This part carries the last planets of a servo gearbox and is also its output flange; 2,000 are needed a year. Measured rearward from its front face (twelve M6 on a 63 mm circle, 80 h7 rim, 40 H7 bore), a seal lip runs on 90 mm at 7 to 13 mm, bearings of 80 x 100 x 10 and 70 x 90 x 10 sit at 15 to 25 and 51 to 61 mm, and four planets, 26.1 mm across and 22 mm long with washers, turn on 10 h6 x 45 pins at 24.13 mm radius, centred at 38 mm, inside a fixed 70.8 mm ring. A 26.1 mm sun enters from the rear on a 20 x 32 x 7 bearing at 52 to 59 mm, with a 1.2 mm snap ring behind it in the bore. A 24 x 7 cap at 17.5 to 24.5 mm closes the bore and keeps the oil in. A toothed ring centres on the 70 mm seat at 61.5 to 63 mm and is held to the rear end by eight M4 screws and two 4 mm dowels on 62 mm, and the planets push with 228 N m at peak.

Flange, bearing seats and planet cage are one piece, so no joint can slip or wind up between the pins and the output face. I forge it from 42CrMo4, temper it, turn and mill it, then grind the seats and the seal land.

- **Cage:** it is 69 mm across and clears the fixed ring by 0.9 mm. Two crossing slots, 33 mm wide and 22.2 mm long, make all four windows. They leave 0.2 mm of end play and four solid corner posts.
- **Pins:** each carries 228 N m / (4 x 24.13 mm) = 2,360 N, so it is held on both sides of its planet. The front hole is 9.97 mm and grips. The rear one is 10 mm and lets the pin slide through without forcing the cheek that carries two bearings. The holes are fine-bored after grinding, true to the seats.
- **Ramps:** a 1 mm ramp on each cheek leads the planets and their greased-in washers into the windows.
- **Front shoulder:** four 2.5 mm holes take a pin spanner.

CAD program (CadQuery, mm):

```python
"""Output carrier, drawn about z with its front toward +z: the front face is at z = 29, the rear end at z = -34."""

import math
import cadquery as cq

FINE_EDGE, EDGE, LEAD = 0.2, 0.3, 0.5  # broken edges, lead-in chamfer
PRESS = 0.03
DOWEL_FIT = 0.02
SEAT_FIT = 0.02
PITCH = {2.5: 0.45, 3: 0.5, 4: 0.7, 6: 1, 8: 1}  # of the tapped holes
DRILL_POINT = 140
TAP_RUN = 3  # pitches drilled beyond a thread
HELIX = 6
OUT_MODULE = 1
OUT_SUN = 24
OUT_PLANET = 24
OUT_PLANETS = 4
OUT_Z, OUT_WIDTH, IN_Z, IN_WIDTH = -9, 21, -46, 11  # middle and width of each stage's planets
OVERHANG = 0.5  # suns and rings are so much wider on each side
WASHER_T = 1
WASHER_SUNK = 0.5
END_PLAY = 0.2


def pitch_d(module, teeth):
    return module * teeth / math.cos(math.radians(HELIX))


OUT_ORBIT = pitch_d(OUT_MODULE, OUT_SUN + OUT_PLANET) / 2
OUT_FRONT, OUT_REAR = OUT_Z + OUT_WIDTH / 2 + OVERHANG, OUT_Z - OUT_WIDTH / 2 - OVERHANG
IN_REAR = IN_Z - IN_WIDTH / 2 - OVERHANG
FRONT_BEARING, FRONT_BEARING_Z = (80, 100, 10), 4  # 71816
REAR_BEARING = (70, 90, 10)
SUN_BEARING, SUN_BEARING_Z = (20, 32, 7), -30  # 61804
OUTPUT_SEAL = (90, 105, 6)
OUT_NEEDLES = (10, 14, 10)
OUT_PIN = (OUT_NEEDLES[0], 45)
OUT_PIN_HOLE = OUT_PIN[0] - PRESS
CLIP_T, CLIP_SLOT = 1.2, 1.3  # rings are picked by thickness, so that their bearings have no end float
BORE_RING = (29.8, 32.8, 8)
RELIEF_W, RELIEF_DEPTH = 2, 0.3  # where a ground seat meets its shoulder
FACE_Z, FACE_D, FACE_STEP, BOSS_D, SHOULDER_Z = 29, 73, 0.5, 80, 22.5
CENTRING_D = 40
CENTRING_DEPTH = 12
CAP_D = 24
BOLT_PCD, BOLT_THREAD = 63, 10  # M6
BOLT_ANGLES = [side + step for side in (0, 180) for step in (-45, -22.5, 0, 22.5, 45, 90)]
PEG_PCD, PEG_D, PEG_DEPTH, PEG_HOLES = 85.5, 2.5, 4, 4  # for a pin spanner
CAP_Z, CAP_STOP_D, SUN_ROOM_D, SUN_ROOM_Z = 4.5, 21, 28.5, 3
CAGE_D, CARRIER_END, RAMP = 69, -34, 1  # a ramp on each cheek leads the planets into their windows
OUT_WINDOW = (33, OUT_WIDTH + 2 * (WASHER_T - WASHER_SUNK) + END_PLAY, 5.5)  # width, height, corner radius
RING_PCD, RING_SCREWS, RING_ANGLE, RING_THREAD = 62, 8, 22.5, 8.5  # M4
RING_DOWEL = (4, 24)
RING_DOWEL_ANGLES = (45, 225)
FRONT_JOURNAL, REAR_JOURNAL = FRONT_BEARING[0] + SEAT_FIT, REAR_BEARING[0] + SEAT_FIT
OUTPUT_CARRIER = [
    (FACE_D, FACE_Z), (FACE_D + 2 * FACE_STEP, FACE_Z - FACE_STEP), (BOSS_D, FACE_Z - FACE_STEP, LEAD), (BOSS_D, SHOULDER_Z), (OUTPUT_SEAL[0], SHOULDER_Z, LEAD),
    (OUTPUT_SEAL[0], FRONT_BEARING_Z + FRONT_BEARING[2], EDGE), (FRONT_JOURNAL, FRONT_BEARING_Z + FRONT_BEARING[2]),
    (FRONT_JOURNAL, OUT_FRONT + RAMP, LEAD), (CAGE_D + 2 * RAMP, OUT_FRONT + RAMP), (CAGE_D, OUT_FRONT), (CAGE_D, OUT_REAR), (REAR_JOURNAL, OUT_REAR - RAMP),
    (REAR_JOURNAL, CARRIER_END, LEAD),
    (SUN_BEARING[1], CARRIER_END, LEAD), (SUN_BEARING[1], SUN_BEARING_Z + SUN_BEARING[2]), (SUN_ROOM_D, SUN_BEARING_Z + SUN_BEARING[2]),
    (SUN_ROOM_D, SUN_ROOM_Z), (CAP_STOP_D, SUN_ROOM_Z), (CAP_STOP_D, CAP_Z), (CAP_D, CAP_Z), (CAP_D, FACE_Z - CENTRING_DEPTH, LEAD),
    (CENTRING_D, FACE_Z - CENTRING_DEPTH), (CENTRING_D, FACE_Z, LEAD)]
CARRIER_RELIEF = (FRONT_BEARING[0] - 2 * RELIEF_DEPTH, FRONT_BEARING_Z + FRONT_BEARING[2] - RELIEF_W, FRONT_BEARING_Z + FRONT_BEARING[2])
SUN_RING_Z = SUN_BEARING_Z - CLIP_T
BORE_RING_GROOVE = (BORE_RING[1], SUN_RING_Z, SUN_RING_Z + CLIP_SLOT)


def corners(outline):
    """The half section (radius, z) of an outline of (diameter, z, chamfer) with its corners cut."""
    points = []
    for k, point in enumerate(outline):
        d, z, size = (*point, 0)[:3]
        if not size:
            points.append((d / 2, z))
            continue
        for other in (outline[k - 1], outline[(k + 1) % len(outline)]):
            dr, dz = (other[0] - d) / 2, other[1] - z
            leg = size / math.hypot(dr, dz)
            points.append((d / 2 + dr * leg, z + dz * leg))
    return points


def turned(outline):
    """A turned piece about z."""
    return cq.Workplane("XZ").polyline(corners(outline)).close().revolve(360, (0, 0, 0), (0, 1, 0))


def groove(sizes, seat_d):
    """The ring to cut for a groove in a seat."""
    floor, rear, front = sizes
    open_d = seat_d + math.copysign(1, seat_d - floor)
    inner, outer = sorted((floor, open_d))
    return cq.Workplane("XY", origin=(0, 0, rear)).circle(outer / 2).circle(inner / 2).extrude(front - rear)


def polar(radius, angle):
    return radius * math.cos(math.radians(angle)), radius * math.sin(math.radians(angle))


def spaced(count, first=0):
    return [first + 360 * k / count for k in range(count)]


def bolt_circle(pcd, angles):
    return [polar(pcd / 2, angle) for angle in angles]


def front_face(z):
    return cq.Plane((0, 0, z), (1, 0, 0), (0, 0, 1))


def rear_face(z):
    return cq.Plane((0, 0, z), (1, 0, 0), (0, 0, -1))


def holes(body, face, points, steps, chamfer_size=EDGE, pointed=False):
    """Holes into a face, at points (x, y) of the piece; steps are (diameter, depth), the widest first."""
    (mouth, _), (last, depth) = steps[0], steps[-1]
    wall, top = [(mouth + 2 * chamfer_size, 0), (mouth, -chamfer_size)], 0
    for k, (d, deep) in enumerate(steps):
        if k > 0:
            wall.append((d, -top))
        wall.append((d, -deep))
        top = deep
    tip = depth
    if pointed:
        tip += last / 2 / math.tan(math.radians(DRILL_POINT / 2))
    tool = turned(wall + [(0, -tip), (0, 0)]).val()
    places = [cq.Location(cq.Plane((x, y, face.origin.z), (1, 0, 0), face.zDir)) for x, y in points]
    return body.cut(cq.Workplane(obj=cq.Compound.makeCompound([tool.moved(place) for place in places])))


def tapped(body, face, points, size, depth):
    return holes(body, face, points, [(size, depth), (size - PITCH[size], depth + TAP_RUN * PITCH[size])], EDGE, True)


def reamed(body, face, points, d, depth):
    return holes(body, face, points, [(d, depth), (round(d) - 0.2, depth + 1)], EDGE, True)


BOLT_POINTS = bolt_circle(BOLT_PCD, BOLT_ANGLES)
PEG_POINTS = bolt_circle(PEG_PCD, spaced(PEG_HOLES))
RING_POINTS = bolt_circle(RING_PCD, spaced(RING_SCREWS, RING_ANGLE))
RING_DOWEL_POINTS = bolt_circle(RING_PCD, RING_DOWEL_ANGLES)
OUT_PIN_POINTS = bolt_circle(2 * OUT_ORBIT, spaced(OUT_PLANETS))
RING_DOWEL_DEPTH = RING_DOWEL[1] - (CARRIER_END - IN_REAR)

carrier = (
    turned(OUTPUT_CARRIER)
    .cut(groove(CARRIER_RELIEF, FRONT_BEARING[0]))
    .cut(groove(BORE_RING_GROOVE, SUN_BEARING[1]))
)

# windows for the planets
width, height, corner_radius = OUT_WINDOW
window = (
    cq.Workplane("XY")
    .box(CAGE_D + 2, width, height)
    .edges("|X")
    .fillet(corner_radius)
    .translate((0, 0, OUT_Z))
)
for angle in (0, 90):
    carrier = carrier.cut(window.rotate((0, 0, 0), (0, 0, 1), angle))

carrier = tapped(carrier, front_face(FACE_Z), BOLT_POINTS, 6, BOLT_THREAD)
carrier = holes(carrier, front_face(SHOULDER_Z), PEG_POINTS, [(PEG_D, PEG_DEPTH)], FINE_EDGE, True)
carrier = reamed(carrier, rear_face(CARRIER_END), OUT_PIN_POINTS, OUT_PIN_HOLE, OUT_PIN[1])
carrier = holes(carrier, rear_face(CARRIER_END), OUT_PIN_POINTS, [(OUT_PIN[0], OUT_Z - CARRIER_END)])
carrier = tapped(carrier, rear_face(CARRIER_END), RING_POINTS, 4, RING_THREAD)
carrier = reamed(carrier, rear_face(CARRIER_END), RING_DOWEL_POINTS, RING_DOWEL[0] - DOWEL_FIT, RING_DOWEL_DEPTH)

result = carrier
```
